Needed 300 times a year, this shaft stands still while a crawler's front wheel turns on it in oil. From the middle, two bronze bushes with 40 mm bores reach from 13.5 to 44.5 mm on each side, pressed collars with 35 mm bores lie from 44.8 to 58.5 mm, and slide blocks 20 mm thick, centred at 68.5 mm and bored 32 mm, hold the ends, each with an 8 mm pin across it. The track pulls the wheel square to the shaft with up to 49 kN, half to each block, and the collars' inner corners have a 1.2 mm chamfer.

Half the pull, 24.5 kN, acts 39.5 mm from the middle of the bush, which makes 968 N m. A journal of 39.88 mm sees 155 MPa. At the step to the collar's seat it is 24.5 kN × 23.7 mm / 4,230 mm³ = 137 MPa, and there the shape raises it, so the corner has a 1.2 mm fillet, as large as the collar's chamfer allows.

I turn it from quenched and tempered 42CrMo4, since the load rises and falls with the direction of travel and the steps are where a crack would start. The diameters fall from 39.88 to 35.06 to 31.94 mm, so everything slides on from the ends: running fit, press fit, then an easy fit in the blocks.

The journal is induction hardened, stopping 3 mm short of its shoulders to keep the hard edge away from the fillets. Cross holes at ±68.5 mm take the pins. The length of 156 mm keeps the ends 0.5 mm inside the blocks.

CAD program (CadQuery, mm):

```python
"""Idler shaft."""

import cadquery as cq

SIDES = (-1, 1)
WALL_IN = 80
SLIDE_PLAY = 1.5
JOURNAL_PLAY, PRESS, SLIP = 0.12, 0.06, 0.06  # pressing a bush in takes 0.05 of the play
BUSH_FLANGE_T = 3
END_PLAY = 0.3
COLLAR_BACK = 4
SEAL_HALF = 12
SEAL_GAP = 2
SEAL_PLANE = COLLAR_BACK + SEAL_HALF
HUB_FACE = SEAL_PLANE + SEAL_GAP / 2
IDLER_JOURNAL, IDLER_COLLAR_BORE, IDLER_CHAMFER = 40, 35, 1.2
IDLER_COLLAR_L = HUB_FACE - BUSH_FLANGE_T - END_PLAY
LEAD_IN = 1
BLOCK_T = 20
BLOCK_BORE = 32
PIN_D = 8
BLOCK_MID = WALL_IN - SLIDE_PLAY - BLOCK_T / 2
IDLER_FACE = BLOCK_MID - BLOCK_T / 2
IDLER_SHAFT_L = 2 * BLOCK_MID + BLOCK_T - 1


def rims(part, diameter, *heights):
    """The round edges of that diameter at those heights."""
    return part.edges("%CIRCLE").filter(
        lambda e: abs(2 * e.radius() - diameter) < 1e-3 and any(abs(e.Center().z - z) < 1e-3 for z in heights)
    )


seat, shoulder = IDLER_COLLAR_BORE + PRESS, IDLER_FACE - IDLER_COLLAR_L
shaft = (
    cq.Workplane("XY")
    .cylinder(IDLER_SHAFT_L, (BLOCK_BORE - SLIP) / 2)
    .union(cq.Workplane("XY").cylinder(2 * IDLER_FACE, seat / 2))
    .union(cq.Workplane("XY").cylinder(2 * shoulder, (IDLER_JOURNAL - JOURNAL_PLAY) / 2))
)
shaft = rims(shaft, seat, -shoulder, shoulder).fillet(IDLER_CHAMFER)
shaft = rims(shaft, BLOCK_BORE - SLIP, -IDLER_SHAFT_L / 2, IDLER_SHAFT_L / 2).chamfer(LEAD_IN)
shaft = rims(shaft, seat, -IDLER_FACE, IDLER_FACE).chamfer(LEAD_IN / 2)

pins = (
    cq.Workplane("XZ")
    .pushPoints([(0, way * BLOCK_MID) for way in SIDES])
    .circle(PIN_D / 2)
    .extrude(BLOCK_BORE, both=True)
)

result = shaft.cut(pins)
```
